- Holds the upper or lower edge of a clear side pane in a machine's frame, without rattle, and keeps oil drips out of the groove.
- The frame groove is 8.2 mm wide at its mouth and 11 mm deep. The mouth is 2.1 mm deep, and behind it the groove widens to 20 mm. It runs 290 mm between two posts.
- The pane is 5 mm thick, and its edge reaches 9 mm into the groove.
- The pane grows up to 0.5 mm in height more than the frame when warm.
- The pane is pushed in from above by hand and must come out again.
- Two per machine, 200 a year.

The gasket has one section over its whole length, so it is cut from extruded TPE strip, 290 mm long.

Outside, the strip fits the groove's mouth, 8.2 mm wide, and stands on the groove's floor, 11 mm down. Its own slot is 4.2 mm wide for a 5 mm pane. In the mouth each 2 mm wall is thereby squeezed to 1.6 mm, or 20%. That grips the pane without glue. In TPE of 50 Shore A, with a modulus of about 2.5 MPa, the squeeze presses with 0.5 MPa on 2.1 x 290 mm, or about 300 N on each face of the pane. Dry, at a friction of about 0.7, the pane would need some 420 N, too much for a hand. So the strip is ordered in 50 Shore A, and its slot is wetted with soapy water: at a friction of about 0.2, some 120 N will do, which two hands can give. Before the pane is pulled out, soapy water is worked in along the lip again.

Under the pane's edge lie 2 mm of rubber. With one strip above and one below, 0.5 mm of growth costs each floor 0.25 mm, which it can give.

A lip 12 mm wide and 1 mm thick lies on the frame outside the groove. It covers the mouth by 1.9 mm on either side, so drips run off over it. It also stops the strip from being pushed in askew.

The part in FreeCAD (millimetres):

```python
"""Right pane gasket."""

import FreeCAD as App
import Part
from FreeCAD import Vector

PANE_T = 5
DEPTH = 420
ROUND_POST = 65
SLOT = 8.2
SLOT_DEEP = 11
RIGHT_BAY = DEPTH - 2 * ROUND_POST
GASKET_FLOOR, GASKET_LIP = 2, (12, 1)
GASKET_GRIP = 0.8  # the gasket's slot is so much narrower than the pane


def gasket_section():
    """Stands on the groove's floor and holds the pane's edge."""
    body = SLOT / 2
    lip = GASKET_LIP[0] / 2
    grip = (PANE_T - GASKET_GRIP) / 2
    top = SLOT_DEEP + GASKET_LIP[1]
    points = [
        (-body, 0),
        (body, 0),
        (body, SLOT_DEEP),
        (lip, SLOT_DEEP),
        (lip, top),
        (grip, top),
        (grip, GASKET_FLOOR),
        (-grip, GASKET_FLOOR),
        (-grip, top),
        (-lip, top),
        (-lip, SLOT_DEEP),
        (-body, SLOT_DEEP),
        (-body, 0),
    ]
    return Part.Face(Part.makePolygon([Vector(x, y, 0) for x, y in points]))


bay = RIGHT_BAY

section = gasket_section().translated(Vector(0, 0, -bay / 2))
gasket = section.extrude(Vector(0, 0, bay))

result = gasket
Part.show(result)
```
